Design the carriage that carries a dispensing head along a covered beam. Datum: middle of four ball blocks' top plane, x along the beam, y vertical, z outward.

- Blocks at x ±39, y ±26 mm, four M3 threads each on 15 x 20 mm, 3.5 mm deep. Belt anchor: M4 at x ±5, y -2.
- The beam's walls stand 82 mm apart inside and end at z = 4.
- A cover hides the rails. Over the travel it fills z 14.5 to 23, within y ±31.7, and is open above and below.
- The head's flat back needs at least 1 mm of air to the cover. Its M5 screws are at x -20.5 and -4, its 4 mm dowels at x 22, all at y ±39.
- End buffers at z 5 stand 416 mm apart for 304 mm of travel.
- Sensor flag on the +x end: M3 at y -10 and -17, z 4.
- Head, tool and load weigh 88 N, at most 105 mm out.
- One a machine, 400 a year.

The head sits outside the cover and the blocks inside, so the part is a plate with two arms that pass above and below the cover. It is milled from one piece of 6061-T6, which keeps the head's seat parallel to the blocks.

- The plate is 112 mm long (416 - 304), 12 mm thick and 80 mm wide, 1 mm clear of each beam wall. It stays 2.5 mm behind the cover.
- From z = 5 upward it widens to 90 mm over the arms' 56 mm length, passing the wall's edge by 1 mm.
- The arms are 12 mm thick, from y 33 to 45. They clear the cover by about 1.3 mm and end at z = 25, 2 mm in front of it.
- At the head's seat the moment is at most 88 N x (105 - 25) mm = 7 N m. Over the 78 mm between the screw rows this is 90 N on two M5 screws, threaded 12 mm deep.
- Dowels are pressed into 3.97 mm holes, 5 mm deep.
- The heads of the block and anchor screws are sunk below the plate's face.

The part in build123d (millimetres):

```python
"""X carriage. Its arms pass above and below the X cover"""

import itertools
import math
from build123d import *

UP = (0, 0, 1)
RIGHT = (1, 0, 0)
BACK = (0, 1, 0)
CUT = Mode.SUBTRACT
G18 = 9.73  # ISO 228 pipe thread G1/8
PITCH = {3: 0.5, 4: 0.7, 5: 0.8, 6: 1, 10: 1, 15: 1.5, 16: 1, 22: 1, 30: 1.5, 51: 1, 54: 1.5, G18: 0.907}
CLEARANCE = {3: 3.4, 4: 4.5, 5: 5.5, 6: 6.6}
COUNTERBORE = {3: 6, 4: 8, 5: 10, 6: 11}
DOWEL_L = 10
DOWEL_PRESS = 3.97
LEAD_IN = 0.3
ANCHOR_SCREW = (5, -2)
BUFFER_L = 20
STRIKE_Z = 4
OVERRUN = 2  # from the end of the working travel to the buffer; the home sensor switches within it
FLAG_SCREW_YS = (-10, -17)
TRAVEL = 300
BED_L = 456
CARRIAGE_L = BED_L - TRAVEL - 2 * (BUFFER_L + OVERRUN)
MGN12 = dict(w=12, h=8, pitch=25, holes=17, length=420, height=13, block=(35, 27), gap=3, screws=(15, 20), thread=3.5)
RAIL_Y = 26
BLOCK_X = 39
BLOCK_GRIP = 5
ANCHOR_GRIP = 4
X_CARRIAGE_W, X_CARRIAGE_T, ARM_L, ARM_YS, ARM_ZS = 80, 12, 56, (33, 45), (5, 25)
ARM_Y, ARM_SCREW_XS, ARM_DOWEL_X = sum(ARM_YS) / 2, (-20.5, -4), 22


def pm(half, about=0):
    return about - half, about + half


def grid(*axes):
    """All points that the values given for each axis combine to."""
    return list(itertools.product(*(a if isinstance(a, (tuple, list)) else (a,) for a in axes)))


def spots(way, points, frame=Location()):
    """Places whose z looks along way."""
    return [frame * Plane(p, x_dir=BACK if way[0] else RIGHT, z_dir=way).location for p in points]


def below(way, points, depth):
    return [Vector(p) - Vector(way) * depth for p in points]


def core(size):
    return round(size - PITCH[size], 1)


def patch(xs, ys, radius=0, mode=Mode.ADD):
    """A rectangle in a sketch, between two limits each way."""
    with Locations((sum(xs) / 2, sum(ys) / 2)):
        w, h = abs(xs[1] - xs[0]), abs(ys[1] - ys[0])
        RectangleRounded(w, h, radius, mode=mode) if radius else Rectangle(w, h, mode=mode)


def corners(sketch, points):
    return [v for v in sketch.vertices() if any(math.dist((v.X, v.Y), p) < 0.01 for p in points)]


def block(xs, ys, zs, mode=Mode.ADD):
    with Locations((sum(xs) / 2, sum(ys) / 2, sum(zs) / 2)):
        Box(abs(xs[1] - xs[0]), abs(ys[1] - ys[0]), abs(zs[1] - zs[0]), mode=mode)


def slab(size, zs, radius=0, mode=Mode.ADD):
    with BuildSketch(Plane.XY.offset(zs[0])) as plan:
        patch(pm(size[0] / 2), pm(size[1] / 2), radius)
    extrude(plan.sketch, amount=zs[1] - zs[0], mode=mode)


def sink(way, points, d, angle=90):
    depth = d / 2 / math.tan(math.radians(angle / 2))
    with Locations(*spots(way, below(way, points, depth / 2))):
        Cone(0, d / 2, depth, mode=CUT)


def drill(way, points, d, depth, blind=False):
    """Holes into the face that looks along way."""
    with Locations(*spots(way, below(way, points, depth / 2))):
        Cylinder(d / 2, depth, mode=CUT)
    if blind:
        sink(way, below(way, points, depth), d, 118)


def tap(way, points, size, depth, blind=True):
    drill(way, points, size, depth)
    if blind:
        drill(way, points, core(size), depth + round(2 * PITCH[size], 1), blind=True)


def counterbore(way, points, size, thickness, depth=None):
    drill(way, points, CLEARANCE[size], thickness)
    drill(way, points, COUNTERBORE[size], depth or size + 0.5)


def ream(way, points, d, depth, blind=False):
    drill(way, points, d, depth)
    sink(way, points, d + 2 * LEAD_IN)
    if blind:
        drill(way, points, round(d - 0.2, 1), depth + 1, blind=True)


def block_screws(guide, xs, ys, z):
    return [p for x, y in grid(xs, ys) for p in grid(pm(guide["screws"][0] / 2, x), pm(guide["screws"][1] / 2, y), z)]


def carriage_holes(guide, xs, ys, anchor, thickness, flag):
    """For the screws of ball blocks, belt anchor and flag."""
    counterbore(UP, block_screws(guide, xs, ys, thickness), 3, thickness, thickness - BLOCK_GRIP)
    counterbore(UP, grid(pm(ANCHOR_SCREW[0], anchor[0]), anchor[1] + ANCHOR_SCREW[1], thickness), 4, thickness, thickness - ANCHOR_GRIP)
    tap(RIGHT, [(flag[0], flag[1] + y, STRIKE_Z) for y in FLAG_SCREW_YS], 3, 4.8)


with BuildPart() as carriage:
    slab((CARRIAGE_L, X_CARRIAGE_W), (0, X_CARRIAGE_T))
    with BuildSketch(Plane.XY.offset(ARM_ZS[0])) as roots:
        Rectangle(CARRIAGE_L, X_CARRIAGE_W)
        Rectangle(ARM_L, 2 * ARM_YS[1])
        fillet(corners(roots, grid(pm(ARM_L / 2), pm(X_CARRIAGE_W / 2))), 4.9)
    extrude(amount=X_CARRIAGE_T - ARM_ZS[0])
    for s in (-1, 1):
        block(pm(ARM_L / 2), (s * ARM_YS[0], s * ARM_YS[1]), ARM_ZS)
    carriage_holes(MGN12, pm(BLOCK_X), pm(RAIL_Y), (0, 0), X_CARRIAGE_T, (CARRIAGE_L / 2, 0))
    tap(UP, grid(ARM_SCREW_XS, pm(ARM_Y), ARM_ZS[1]), 5, 12)
    ream(UP, grid(ARM_DOWEL_X, pm(ARM_Y), ARM_ZS[1]), DOWEL_PRESS, DOWEL_L / 2, blind=True)

result = carriage.part
```
